On a drone's battery door, a sprung plunger locks into a fixed metal tongue beside the door. This part holds the plunger.

- It mounts on the outside of the door, a 2 mm aluminium sheet with two M2 clearance holes 6 mm apart. Datum: the midpoint of those holes on the door's outer face.
- The plunger's axis is parallel to the line of the holes, 15.5 mm out from the door.
- The tongue's near face is 6.5 mm to one side of the datum and its middle 7.5 mm. The part mustn't rub on it.
- The bought plunger has an M6 thread 11.5 mm long, an 8 mm hexagon and a 3 mm pin.
- In a 3 g jolt the battery pushes the door outward, and the tongue holds the pin with 18 N.
- The open door rests on this part on the ground.
- One per aircraft, 200 a year, outdoors.

The plunger needs a full-length thread held 15.5 mm off a thin door, so I use a solid block milled from 6061.

It is 12 mm long along the plunger, which takes all 11.5 mm of thread and leaves 0.5 mm to the tongue. It is 10 mm high, and its free end is rounded to 4.9 mm about the M6 hole. That leaves 2 mm of wall round the thread and no sharp corner where the open door rests.

The foot is flat on the door, with two M2 threads 6.5 mm deep. Screws 6 mm long pass the 2 mm sheet and engage for 4 mm.

The 18 N presses the block onto the door instead of pulling it off. The pin is loaded only 1.5 mm beyond the foot's edge, so the tipping moment is 27 N mm and the two small screws are enough.

The model, in OpenSCAD:

```openscad
// Latch block. z is the plunger's axis, and x points away from the door. The origin is 15.5 mm straight out from the brief's datum.

$fn = 96;

SHEET = 2;
CAGE_REAR = 85.5;
LATCH_X = 103;
LATCH_W = 12;
LATCH_H = 10;
LATCH_SCREW = 3;
LATCH_THREAD = 6.5;
CORNER_R = 4.9;
eps = 0.01;

foot = CAGE_REAR + SHEET - LATCH_X;

module outline() {
    hull() {
        translate([foot, -LATCH_H / 2])
            square([1, LATCH_H]);
        for (side = [-1, 1])
            translate([LATCH_H / 2 - CORNER_R, side * (LATCH_H / 2 - CORNER_R)])
                circle(CORNER_R);
    }
}

difference() {
    linear_extrude(LATCH_W, center = true)
        outline();

    cylinder(h = LATCH_W + 2 * eps, r = 3, center = true);  // M6

    for (z = [-LATCH_SCREW, LATCH_SCREW])
        translate([foot - eps, 0, z])
            rotate([0, 90, 0])
                cylinder(h = LATCH_THREAD + eps, r = 1);
}
```
